Eight sealed lead-acid blocks ride in an open steel box, 290 kg in all, and this is one of its two side walls; 80 are needed a year. The box is 665 mm long outside, along this wall. Its floor and end walls are 5 mm plate and butt against this wall's inner face. Measured from the wall's lower edge, the blocks' bodies reach 232 mm and their capped terminals 262 mm; the blocks stand 3 mm off the wall and need air. Two 10 mm cables, 18 mm apart, leave over the middle. A hoist lifts the box by four hooks with 16 mm points, two on each side wall, and one may take 1.4 kN.

The wall has to guard the terminals, carry the hooks and let cables and air through. It is 5 mm S235 plate, the same thickness as its neighbours, so the welds suit both sides. The laser cuts everything at once.

It is 665 mm long and 290 high, 28 mm above the terminal caps. Two 20 mm eyes, 178 mm either side of the middle, take the hooks. They sit at 270 mm, above the blocks' bodies, so a hook's point does not press on a case. Above each eye 10 mm of plate remains; 1.4 kN on two planes of 10 × 5 mm is 14 MPa.

A notch 44 mm wide and 26 deep in the top edge leads the cables out, with room for edge trim and 5 mm radii in its lower corners. Three 32 mm holes at half height let air into the gap beside the blocks.

CAD program (CadQuery, mm):

```python
"""Battery side, drawn lying flat: x from the middle of its length, y up from its lower edge, z outward from its inner face."""

import cadquery as cq

BOX_L = 665
BOX_H = 290
BOX_T = 5
BOX_HOLE = 32
BOX_PITCH_L = 178
BOX_EYE = 20
BOX_EYE_Z = 270
BOX_NOTCH = (44, 26)
SIDES = (-1, 1)

notch = (
    cq.Workplane("XY")
    .center(0, BOX_H)
    .rect(BOX_NOTCH[0], 2 * BOX_NOTCH[1])
    .extrude(BOX_T)
    .edges("|Z")
    .fillet(BOX_T)
)

result = (
    cq.Workplane("XY")
    .box(BOX_L, BOX_H, BOX_T, centered=(True, False, False))
    .cut(notch)
    .faces(">Z")
    .workplane(origin=(0, 0, 0))
    .pushPoints([(k * BOX_PITCH_L, BOX_H / 2) for k in (-1, 0, 1)])
    .hole(BOX_HOLE)
    .faces(">Z")
    .workplane(origin=(0, 0, 0))
    .pushPoints([(s * BOX_PITCH_L, BOX_EYE_Z) for s in SIDES])
    .hole(BOX_EYE)
)
```
